A small robot vacuum carries a raised round cap on its deck, purely for looks, that suggests the sensor turret of larger machines. It sits in a round recess 45.4 mm across and 1.1 mm deep. From the recess floor rise three pegs, moulded in one with the ABS deck, 3 mm in diameter and 3 mm high, on a 14 mm radius at 30, 150 and 270 degrees, and a central stub 3.4 mm across and 3 mm high that the cap must clear. The cap may stand up to 8 mm above the recess floor. It takes knocks from furniture edges and the odd push of a hand, in dry rooms, and must never come off in use. 200,000 are needed a year.

The cap has to look solid, hide its fixing and survive knocks. I mould it in ABS as a shallow shell, 44 mm across and 5.6 mm high, with a roof and rim of 1.6 mm; a solid disc would sink as it cooled. The top edge is rounded by 0.5 mm.

Three sockets under the roof take the pegs. They start at 3.2 mm and taper by 1 degree, which leaves room for cement. Their mouths stop 0.2 mm short of the recess floor, so the rim bears all round and the cap sits flat. The roof's underside lies 4 mm above the floor, 1 mm clear of pegs and stub. Around the rim a gap of about 0.6 mm hides small errors of position. The gate goes at the foot of the rim, where the recess covers its mark.

CAD program (OpenSCAD, mm):

```openscad
// Turret disc: the cap, upright about the z axis. The recess floor lies at z = 50.9 (DISC_SEAT_Z).

$fn = 180;

WALL = 1.6;
RIB = 1.1;
DRAFT = 1;
RUN_PLAY = 0.2;
END_PLAY = 0.2;
TOP_Z = 52;
DISC_R = 22;
DISC_HEIGHT = 4.5;
DISC_SEAT_Z = 50.9;
PEG_D = 3;
PEGS = [for (a = [30, 150, 270]) polar(14, a)];
eps = 0.01;

top = TOP_Z + DISC_HEIGHT;
mouth = DISC_SEAT_Z + END_PLAY;

function polar(r, angle) = r * [cos(angle), sin(angle)];

function lean(height, angle = DRAFT) = abs(height) * tan(angle);

// Arc of radius r that rounds corner p between its neighbours a and b
function fillet(a, p, b, r, steps = 16) =
    let (
        u = (a - p) / norm(a - p),
        v = (b - p) / norm(b - p),
        half = acos(u * v) / 2,
        centre = p + (u + v) / norm(u + v) * r / sin(half),
        first = p + u * r / tan(half) - centre,
        start = atan2(first[1], first[0]),
        sweep = -sign(cross(u, v)) * (180 - 2 * half)
    )
    [for (i = [0 : steps]) centre + polar(r, start + sweep * i / steps)];

// A round boss or cored hole that narrows from z0 to z1, with an overlap of eps behind z0
module post(d, z0, z1) {
    rotate_extrude()
        polygon([
            [0, z0 - sign(z1 - z0) * eps],
            [d / 2 + lean(eps), z0 - sign(z1 - z0) * eps],
            [d / 2 - lean(z1 - z0), z1],
            [0, z1]
        ]);
}

module cap() {
    inner_foot = [DISC_R - WALL + 0.1, DISC_SEAT_Z];
    outer_foot = [DISC_R + 0.1, DISC_SEAT_Z];
    rim = [DISC_R, top];
    recess = [DISC_R - WALL, top - WALL];

    rotate_extrude()
        polygon(concat(
            [inner_foot, outer_foot],
            fillet(outer_foot, rim, [0, top], 0.5),
            [[0, top], [0, top - WALL]],
            fillet([0, top - WALL], recess, inner_foot, 0.5)
        ));
}

difference() {
    union() {
        cap();
        // Sockets for the pegs in the recess
        for (p = PEGS)
            translate(p)
                post(PEG_D + RUN_PLAY + 2 * RIB, top - WALL, mouth);
    }
    for (p = PEGS)
        translate(p)
            post(PEG_D + RUN_PLAY, mouth, top - WALL);
}
```
